This piece carries a robot's antenna, lets it swing 12° each way and works a bump switch. Ten a year.

Datum: the swing axis at the deck's top, x along the antenna.

- Deck: sheet of nominally 6 mm with a 5.3 mm bore. A slot behind it runs to x −6.8; its flanks open 12° either side, each passing 1.3 mm from the axis. Below the deck 8 mm is free.
- Screw: a 2.2 x 6.5 tapping screw with an 8 mm flange holds the pivot from below.
- Antenna: ø4 rod, axis 3.6 mm up, leaving the shoe at x 5.
- Switch: its face is at x −7.6. Its lever ends in a ø2 knob at x −5.6, from 1.1 to 3.7 mm up, and pivots at x −9.4. It centres itself and closes at 8°.
- The lever must never carry the antenna's weight.
- A wall puts up to 0.5 N·m on either stop.

Pivot, stop, fork and rod socket meet within 12 mm, so the shoe is printed in one piece from PA12 powder, with the pivot upright so that it comes out round.

The ø5 pivot is 6.6 mm long. That leaves 0.6 mm of float, so a thick sheet can't jam it when the flange screw below is tight. A fin, 2.6 mm thick, lands flat on the slot's flanks at 12°. It takes about 120 N there and bends at roughly 38 MPa, close to the material's 48 MPa, so it needs a test.

The fork has 0.25 mm of play on the knob and is open down to the deck, so a sagging antenna never rests on the lever. The tail tapers and stops at x −6.6, which keeps it about 0.6 mm off the switch at full swing. The rod is glued into a 4.2 mm socket, 8 mm deep, which ends 1.2 mm short of the fork.

The part in build123d (millimetres):

```python
"""Antenna shoe. z = 0 is the face that lies on the deck."""

from build123d import *

DOWN = (Align.CENTER, Align.CENTER, Align.MAX)
PILOT_22 = 1.7
DECK_T = 6
SHOE_X, SHOE_HALF, SHOE_H, SHOE_TAIL_HALF, SHOE_TAIL_H = (-6.6, 5), 3.6, 6.7, 2.6, 5
PIVOT_D = 5
PIVOT_FLOAT = 0.6
PIVOT_PILOT_DEPTH = 6.9
PIVOT_L = DECK_T + PIVOT_FLOAT
FIN_L = 5.5
FIN_T = 2.6
FIN_H = 4.5
FORK_X, FORK_PLAY = -4.2, 0.25  # the fork is open down to the deck, so that the shoe rocks clear of the lever
LEVER_L = 3.8
LEVER_KNOB_D = 2
ROD_Z, ROD_SEAT_L, GLUE_GAP = 3.6, 8, 0.2
ROD_D = 4

waist = SHOE_X[1] - ROD_SEAT_L
with BuildPart() as shoe:
    with BuildSketch():
        flank = [(SHOE_X[1], SHOE_HALF), (waist, SHOE_HALF), (SHOE_X[0], SHOE_TAIL_HALF)]
        Polygon(*flank, *[(x, -y) for x, y in flank[::-1]], align=None)
    extrude(amount=SHOE_H)
    with BuildSketch(Plane.XZ):  # its tail falls to the switch
        Polygon((waist, SHOE_H), (SHOE_X[0], SHOE_H), (SHOE_X[0], SHOE_TAIL_H), align=None)
    extrude(amount=SHOE_HALF, both=True, mode=Mode.SUBTRACT)
    chamfer(shoe.edges().group_by(Axis.Z)[-1].filter_by(Axis.X), 1)
    Cylinder(PIVOT_D / 2, PIVOT_L, align=DOWN)
    chamfer(shoe.edges().group_by(Axis.Z)[0], 0.4)
    Box(FIN_L, FIN_T, FIN_H, align=(Align.MAX, Align.CENTER, Align.MAX))
    with Locations(Location((0, 0, -PIVOT_L), (180, 0, 0))):
        Hole(PILOT_22 / 2, PIVOT_PILOT_DEPTH)
    with BuildSketch(), Locations((FORK_X - LEVER_L, 0)):  # the fork; its round root keeps the fin tied to both prongs
        SlotOverall(2 * LEVER_L, LEVER_KNOB_D + FORK_PLAY)
    extrude(amount=SHOE_H, mode=Mode.SUBTRACT)
    with Locations(Location((SHOE_X[1], 0, ROD_Z), (0, 90, 0))):
        Cylinder((ROD_D + GLUE_GAP) / 2, ROD_SEAT_L, align=DOWN, mode=Mode.SUBTRACT)

result = shoe.part
```
